- Closes a service slot in the barrel of a robot's elbow joint. A key passes there to reach a clamp inside.
- The barrel is 160 mm outside and 152 mm inside.
- The slot has round ends and runs round the barrel: 22 x 6 mm, widened to 24 x 8 mm above a flat floor. At the slot's middle, that floor lies 1.5 mm below the barrel's surface.
- Inside, a clamp 150 mm across turns past the slot.
- The outside should be flush, as people touch the arm.
- Hose cleaning. It comes out only for service.
- 500 a year.

Only 1 mm of air lies between the barrel's bore and the turning clamp, so the plug may not stand out inside. That rules out a snap behind the wall. It has to hold by squeeze alone, which suits nitrile rubber.

The plug is 0.15 mm oversize a side in both steps of the slot. The wider head rests on the slot's floor, so the plug cannot be pushed through. Its inner end is flat and goes no deeper than the bore. The outer face follows the barrel's 80 mm radius and lies flush.

It is pressed in a mould, which gives the curved face and the step together.

The part in OpenSCAD (millimetres):

```openscad
// Medium slot plug. Rubber plug that seals the key slot, flush with the barrel. z = 0 lies on the slot's floor, with z pointing out of the barrel; x runs along the slot.

$fn = 96;
eps = 0.01;

barrel = 160;
skirt_bore = 152;
key_slot = [22, 6];

// the stepped plug in a skirt's key slot, and its oversize a side
plug_rim = 1;
plug_sink = 1.5;
plug_grip = 0.15;

plug_depth = (barrel - skirt_bore) / 2 - plug_sink;

module slot(size, rim) {
    r = size[1] / 2 + rim;
    x = (size[0] - size[1]) / 2;
    hull()
        for (side = [-1, 1])
            translate([side * x, 0])
                circle(r);
}

module plug() {
    intersection() {
        union() {
            translate([0, 0, -plug_depth])
                linear_extrude(plug_depth + eps)
                    slot(key_slot, plug_grip);
            linear_extrude(plug_sink + 1)
                slot(key_slot, plug_rim + plug_grip);
        }
        translate([0, 0, plug_sink - barrel / 2])
            rotate([90, 0, 0])
                cylinder(h = barrel, d = barrel, center = true, $fn = 720);
    }
}

plug();
```
